A serving robot's battery pack has to sit still while it drives and come out rearward when a fitter changes it. This part locates the pack in front, at the sides and above its front end; a separate piece closes the rear.

Measured from the floor midway between the drive wheels, x forward:

- pack: 190 × 144 × 125 mm, 6 kg, edges rounded by 4 mm, its rear end at x -202;
- base plate: top at z 102, with M5 threads at (2, ±55) and (-223, ±58); the rear pair also holds the closing piece, which lies on this part;
- chassis walls at y ±80;
- electronics rack above, underside at z 236;
- bump into a wall: the pack thrusts forward with 110 N.

Dry, inside the covers. Yearly need: 1,000.

The pack must slide, so the tray is open at the rear and smooth inside. I make it from 2 mm DC01, laser-cut and bent, painted black.

Between pack and chassis walls there are 8 mm a side. The tray's sides stand with their inner faces at y ±73, which leaves the pack 1 mm of play and the walls 5 mm. They are only about 30 mm high: enough to guide a block that rests on its base.

The front wall is 80 mm wide and stops the pack at x -12. It ends in a 20 mm lip that lies 1 mm over the pack and 4 mm under the rack, so the front cannot jump. If the 110 N acted at half height, the wall's root would see about 6.7 N m on Z = 53 mm³, or 126 MPa. That is just below the 140 MPa at which this sheet may begin to yield, so a bump test should confirm it.

The floor runs on past the pack at both ends to reach the four M5 screws.

The part in build123d (millimetres):

```python
"""Battery tray. Open at the rear; the pack slides in between its sides and under the lip of its front wall."""

import math
from build123d import *

SIDES = (1, -1)
FORE = (1, 0, 0)
LEFT = (0, 1, 0)
UP = (0, 0, 1)
CUT = Mode.SUBTRACT
CLEAR = {3: 3.4, 4: 4.5, 5: 5.5, 6: 6.6, 8: 9}  # ISO 273 clearance holes
PLATE_Z = 96
PLATE_T = 6
PLATE_TOP = PLATE_Z + PLATE_T
BATTERY, BATTERY_REAR, BATTERY_Z = (190, 144, 125), -202, PLATE_TOP + 2  # it slides out rearward under the rack, once the rear shell and its strap are off
BATTERY_FRONT, BATTERY_TOP = BATTERY_REAR + BATTERY[0], BATTERY_Z + BATTERY[2]
TRAY_HALF, TRAY_SCREW, STRAP_SCREW, BATTERY_LIP = 66, (2, 55), (-223, 58), 20


def at(point, way=UP, x=None):
    """A place whose Z points along way."""
    return Location(Plane(origin=point, z_dir=way, x_dir=x or (LEFT if abs(way[0]) > 0.9 else FORE)))


def side_view(y):
    """A sketch plane with X forward and Y up, which extrudes toward -Y."""
    return Plane.XZ.offset(-y)


def rod(point, way, d, length, draft=0):
    """A round bar, d across at point, that widens by the draft angle along way."""
    plane = Plane(at(point, way))
    if draft:
        return Solid.make_cone(d / 2, d / 2 + length * math.tan(math.radians(draft)), length, plane)
    return Solid.make_cylinder(d / 2, length, plane)


def outline(*corners):
    """A sketch from corners (x, y) or (x, y, radius)."""
    runs = []
    for before, corner, after in zip(corners[-1:] + corners[:-1], corners, corners[1:] + corners[:1]):
        p = Vector(corner[:2])
        if len(corner) < 3:
            runs.append((p, None, p))
            continue
        a, b = (Vector(before[:2]) - p).normalized(), (Vector(after[:2]) - p).normalized()
        half = math.acos(a.dot(b)) / 2
        reach = corner[2] / math.tan(half)
        runs.append((p + a * reach, p + (a + b).normalized() * corner[2] * (1 / math.sin(half) - 1), p + b * reach))
    edges = []
    for (start, middle, end), following in zip(runs, runs[1:] + runs[:1]):
        if middle is not None:
            edges.append(Edge.make_three_point_arc(start, middle, end))
        if (following[0] - end).length > 1e-6:
            edges.append(Edge.make_line(end, following[0]))
    face = Face(Wire(edges))
    return face if face.normal_at().Z > 0 else -face


def oblong(x0, x1, y0, y1, r):
    return outline((x0, y0, r), (x1, y0, r), (x1, y1, r), (x0, y1, r))


def folded(t, *line):
    """The section of a sheet bent square along its middle line, with an inner radius of one thickness."""
    points = [Vector(p) for p in line]
    ways = [(b - a).normalized() for a, b in zip(points, points[1:])]
    normals = [Vector(-w.Y, w.X) * (t / 2) for w in ways]
    faces = []
    for side in SIDES:
        corners = [tuple(points[0] + normals[0] * side)[:2]]
        for k in range(1, len(ways)):
            inner = ways[k - 1].cross(ways[k]).Z * side > 0
            corners.append((*tuple(points[k] + (normals[k - 1] + normals[k]) * side)[:2], t if inner else 2 * t))
        faces.append(corners + [tuple(points[-1] + normals[-1] * side)[:2]])
    return outline(*faces[0], *faces[1][::-1])


def pad(plane, sketch, amount, mode=Mode.ADD):
    extrude(plane * sketch, amount, dir=plane.z_dir, mode=mode)


def holes(points, way, d, depth, draft=0):
    add([rod(point, way, d, depth, draft) for point in points], mode=CUT)


def both(points):
    return [(x, s * y) for s in SIDES for x, y in points]


TRAY_HOLES = both([TRAY_SCREW])
STRAP_HOLES = both([STRAP_SCREW])

t, x, y, floor, top = 2, BATTERY_FRONT + 1, BATTERY[1] / 2 + 2, BATTERY_Z - 1, BATTERY_TOP + 2
with BuildPart() as tray:
    pad(Plane.XY.offset(PLATE_TOP), oblong(STRAP_SCREW[0] - 8, TRAY_SCREW[0] + 10, -TRAY_HALF, TRAY_HALF, 4), t)
    pad(Plane.XY.offset(PLATE_TOP), oblong(x - 7, x + 40, -44, 44, 1), t, CUT)
    pad(side_view(40), folded(t, (x - 12, floor), (x, floor), (x, top), (x - BATTERY_LIP, top)), 80)
    pad(Plane.YZ.offset(BATTERY_REAR + 15), folded(t, (-y, floor + 30), (-y, floor), (y, floor), (y, floor + 30)), 150)
    holes([(a, b, PLATE_TOP) for a, b in TRAY_HOLES + STRAP_HOLES], UP, CLEAR[5], t)

result = tray.part
```
